Design the load-carrying body of a ball-guide carriage that straddles a rail 24 mm wide and 8.5 mm high. Heights are from the bed, widths from the rail's centre.

- Table: face at 14 mm; four M3 screws on 28 × 15 mm, reaching 3.5 mm; side shoulder 4 mm high at 20 mm from centre.
- Bed shoulder: 3 mm high; clear it.
- Balls: 2.381 mm, loaded rows at ±12.2 mm, returning rows at ±17 mm, all 6.5 mm high; contact 50° above and below horizontal. They enter and leave at both ends.
- Plastic end caps: on faces 31.3 mm apart. Spigot 2.94 mm at centre, 11.2 mm high; bosses 3.94 mm at ±15 mm, 10.8 mm high; all project 0.8 mm. Bosses may shift 0.2 mm sideways. M2 screws through them reach 4.2 mm.
- Loads, separately: 5.59 kN up, down or sideways, 40 N m roll.
- Humid air; 100,000 a year.

Balls press directly on this body, so it is 440C, hardened through. It is milled from flat bar and its raceways, top and sides are ground after hardening.

The channel is 24.5 mm wide with its roof at 8.9 mm, leaving 0.25 mm beside the rail and 0.4 mm above. The underside at 3.4 mm clears the bed's shoulder. Pointed-arch raceways of 1.24 mm radius give the two contacts, and open by 0.015 mm over the last 2.4 mm to load each ball gradually.

Return bores of 2.5 mm leave 2.3 mm of steel to the raceway. Slots 4 mm high and 4.4 mm wide hold the cap's height but give its bosses 0.23 mm each way.

The M3 holes drill close to the channel. Its 1 mm corner radius leaves 0.68 mm of wall there; a square corner would leave 0.5 mm. A strip sunk 0.3 mm along the top leaves only two lands to grind.

The part in CadQuery (millimetres):

```python
"""Carriage body."""

import cadquery as cq
from math import cos, radians, sin, tan

EDGE_BREAK = 0.3
BALL_Z = 6.5
BALL_D, BALL_Y = 2.381, 12.2  # 3/32 inch balls, picked from grades of +-0.015 to suit the gauged rail and body, for zero preload
GROOVE_R, CONTACT = 1.24, 50  # Gothic arch with four-point contact: each ball touches this body at two points and the rail at two
CROWN, CROWN_L = 0.015, 2.4  # the body's raceways open toward both ends, so that a ball takes its load gradually
TURN_R = 2.4
RETURN_D, LEAD_IN_D = 2.5, 2.9  # bores and raceways are chamfered at both ends
ARCH_Y, ARCH_Z = ((GROOVE_R - BALL_D / 2) * part(radians(CONTACT)) for part in (cos, sin))
TURN_Y = BALL_Y + TURN_R
RETURN_Y = TURN_Y + TURN_R
BALL_ROWS = (-RETURN_Y, -BALL_Y, BALL_Y, RETURN_Y)
BODY_L, BODY_W, HEIGHT, BODY_Z = 31.3, 40, 14, 3.4
TOP_CHAMFER, LEG_CHAMFER = 0.5, 1
STRIP_W, STRIP_DEPTH = 16.5, 0.3  # relief between the two ground lands
RELIEF_Z, RELIEF_W, RELIEF_DEPTH = 7.4, 0.7, 0.35  # groove that bounds the reference face
CHANNEL_W, CHANNEL_Z, INNER_R = 24.5, 8.9, 1
MOUNT_ALONG, MOUNT_ACROSS = 15, 28
MOUNT_D, MOUNT_CORE, MOUNT_SINK = 3, 2.5, 3.5
MOUNT_DEPTH, DRILL_POINT = 3.6, 140  # full thread
TAP_LEAD, TAP_ROOM = 2, 1.5  # pitches beyond the full thread: a bottoming tap's lead, and the drilled hole under its tip
CROWNED = [(-BODY_L / 2, CROWN), (CROWN_L - BODY_L / 2, 0), (BODY_L / 2 - CROWN_L, 0), (BODY_L / 2, CROWN)]  # x, and the relief there
SCREW_Y, SCREW_Z = 15, 10.8
SCREW_D = 2
SCREW_CORE = 1.6
SCREW_DEPTH = 4.6  # full thread; the screw reaches 4.2
SCREWS = [(-SCREW_Y, SCREW_Z), (SCREW_Y, SCREW_Z)]
OIL_Z = 11.2
SPIGOT_D, SOCKET_W, SOCKET_L, SOCKET_DEPTH = 3, 4, 4.4, 1
ENDS = (">X", "<X")
ABOVE = (True, True, False)


def tap_depths(d, core, full):
    """How deep tap and drill go for a full thread of that depth."""
    pitch = d - core
    return full + TAP_LEAD * pitch, full + (TAP_LEAD + TAP_ROOM) * pitch


def tapped_hole(d, core, full):
    """Blind thread down from z = 0 to the tap's tip, with the tap drill's run-out and point."""
    depth, drilled = tap_depths(d, core, full)
    point = core / 2 / tan(radians(DRILL_POINT / 2))
    return (
        cq.Workplane("XZ")
        .polyline([(0, 0), (0, -drilled - point), (core / 2, -drilled), (core / 2, -depth), (d / 2, -depth), (d / 2, 0)])
        .close()
        .revolve(360, (0, 0, 0), (0, 1, 0))
        .val()
    )


def crowned_raceway():
    """The body's Gothic arch: each flank is turned about its own axis, and eased at both ends"""
    flank = (
        cq.Workplane("XY")
        .polyline([(-BODY_L / 2, 0), (BODY_L / 2, 0), *[(x, GROOVE_R + relief) for x, relief in CROWNED[::-1]]])
        .close()
        .revolve(360, (0, 0, 0), (1, 0, 0))
    )
    lower = flank.translate((0, BALL_Y - ARCH_Y, BALL_Z - ARCH_Z))
    upper = flank.translate((0, BALL_Y - ARCH_Y, BALL_Z + ARCH_Z))
    return lower.intersect(upper)


mount, thread = tapped_hole(MOUNT_D, MOUNT_CORE, MOUNT_DEPTH), tapped_hole(SCREW_D, SCREW_CORE, SCREW_DEPTH)
raceway = crowned_raceway()
lead_in = cq.Solid.makeCone(LEAD_IN_D / 2, 0, LEAD_IN_D / 2, cq.Vector(0, 0, 0), cq.Vector(0, 0, -1))

channel = cq.Workplane("XY").box(BODY_L, CHANNEL_W, CHANNEL_Z, centered=ABOVE).edges("|X").fillet(INNER_R)
strip = (
    cq.Workplane("XY", origin=(0, 0, HEIGHT - STRIP_DEPTH))
    .box(BODY_L, STRIP_W, HEIGHT, centered=ABOVE)
    .edges("|X")
    .fillet(INNER_R)
)
reliefs = (
    cq.Workplane("XY", origin=(0, 0, RELIEF_Z))
    .pushPoints([(0, -BODY_W / 2), (0, BODY_W / 2)])
    .box(BODY_L, 2 * RELIEF_DEPTH, RELIEF_W)
)

body = (
    cq.Workplane("XY", origin=(0, 0, BODY_Z))
    .box(BODY_L, BODY_W, HEIGHT - BODY_Z, centered=ABOVE)
    .edges("|X and <Z")
    .chamfer(LEG_CHAMFER)
    .edges("|X and >Z")
    .chamfer(TOP_CHAMFER)
    .cut(channel)
    .edges("|X and <Z")
    .filter(lambda e: abs(e.Center().y) < CHANNEL_W / 2 + EDGE_BREAK)
    .chamfer(EDGE_BREAK)
    .cut(strip)
    .cut(reliefs)
    .cut(raceway)
    .cut(raceway.rotate((0, 0, 0), (0, 0, 1), 180))
)
body = (
    body.faces(">Z")
    .workplane(origin=(0, 0, 0))
    .rarray(MOUNT_ALONG, MOUNT_ACROSS, 2, 2)
    .cutEach(lambda loc: mount.moved(loc), True)
    .rarray(MOUNT_ALONG, MOUNT_ACROSS, 2, 2)
    .cskHole(MOUNT_CORE, MOUNT_SINK, 90, depth=MOUNT_DEPTH)
)

# Return bores and the seats of the caps
body = (
    body.faces(">X")
    .workplane(origin=(0, 0, 0))
    .pushPoints([(-RETURN_Y, BALL_Z), (RETURN_Y, BALL_Z)])
    .hole(RETURN_D)
)
for end in ENDS:
    body = (
        body.faces(end)
        .workplane(origin=(0, 0, 0))
        .pushPoints([(y, BALL_Z) for y in BALL_ROWS])
        .cutEach(lambda loc: lead_in.moved(loc), True)
        .pushPoints(SCREWS)
        .cutEach(lambda loc: thread.moved(loc), True)
        .pushPoints([(0, OIL_Z)])
        .hole(SPIGOT_D, SOCKET_DEPTH)
        .pushPoints(SCREWS)
        .slot2D(SOCKET_L, SOCKET_W)
        .cutBlind(-SOCKET_DEPTH)
    )

result = body
```
